- One of two posts that hold the end stop of a robot joint.
- Datum: the leg-side face of the aluminium drive housing, which is 21 mm thick.
- The post stands square to that face, 60 mm from the joint's axis. A 100 mm bearing bore on that axis limits the room in the housing.
- It carries a bought polyurethane bush, 8 mm bore and 13 mm long, which must sit from 6 to 19 mm off the face.
- At its free end, 19 mm off the face, a plastic cover is held by an M4 screw.
- Load: at the joint's peak torque the worse-placed post takes 2.5 kN sideways, at the middle of the bush. It can come from either direction.
- Inside a cover, indoors.
- 400 a year.

This is a short cantilever, so bending sets its sizes. It is round throughout and turned from 42CrMo4 bar, already tempered to 900 MPa yield, then blackened.

The bush fixes the outer end at 8 mm. At that end's root the load has a 6.5 mm lever: 16 N m over 50 mm³ is about 320 MPa. At the housing face the lever is 12.5 mm, so the spigot there is 9.96 mm thick: 31 N m over 97 mm³ is again about 320 MPa. The two sections are equally loaded.

The spigot goes 14 mm deep and is bonded in a 10 mm bore, which leaves 5 mm of housing toward the bearing. A 12 mm collar, 6 mm long, rests on the face and sets the bush's height. The M4 thread is 8.5 mm deep; its drilled hole ends about 2.5 mm before the highly stressed root.

The model, in FreeCAD:

```python
"""Stop post. Z = 0 is the housing's face, and Z points into the housing. Two posts carry the end stop in bushes with 3 mm walls. The worse-placed one takes 2.5 kN at the joint's peak torque (320 MPa); the screw in the end only holds the cover."""

import math
import FreeCAD as App
import Part
from FreeCAD import Vector

INNER_FLOOR = -19
POST_D = 8
POST_COLLAR = 12
POST_SPIGOT = 10
POST_DEPTH = 14
BUFFER_LENGTH = 13
PITCH = {3: 0.5, 4: 0.7, 5: 0.8, 6: 1, 8: 1.25}
PLAY = 0.04
UP = Vector(0, 0, 1)


def section(corners):
    """The (r, z) points of a turned section; a third number chamfers that corner."""
    points = []
    for before, corner, after in zip(corners[-1:] + corners[:-1], corners, corners[1:] + corners[:1]):
        here = Vector(corner[0], 0, corner[1])
        if len(corner) > 2:
            for other in (before, after):
                along = Vector(other[0], 0, other[1]) - here
                along.normalize()
                points.append(here + along * corner[2])
        else:
            points.append(here)
    return points


def spin(corners):
    """Revolves a section about Z."""
    points = section(corners)
    face = Part.Face(Part.makePolygon(points + points[:1]))
    return face.revolve(Vector(0, 0, 0), UP, 360)


def tapped_hole(d, depth):
    """The cutter of a blind tapped hole, from the origin along Z."""
    pilot = round(d - PITCH[d], 2)
    pilot_depth = depth + 2 * PITCH[d]
    return spin([
        (0, 0), (d / 2, 0), (d / 2, depth), (pilot / 2, depth), (pilot / 2, pilot_depth),
        (0, pilot_depth + pilot / 2 * math.tan(math.radians(20))),
    ])


BUFFER_TOP = INNER_FLOOR + BUFFER_LENGTH
POST_SECTION = [
    (0, INNER_FLOOR), (POST_D / 2, INNER_FLOOR, 0.4), (POST_D / 2, BUFFER_TOP), (POST_COLLAR / 2, BUFFER_TOP), (POST_COLLAR / 2, 0),
    ((POST_SPIGOT - PLAY) / 2, 0), ((POST_SPIGOT - PLAY) / 2, POST_DEPTH, 0.5), (0, POST_DEPTH),
]

post = spin(POST_SECTION)
post = post.cut(tapped_hole(4, 8.5).translated(Vector(0, 0, INNER_FLOOR)))

result = post
Part.show(result)
```
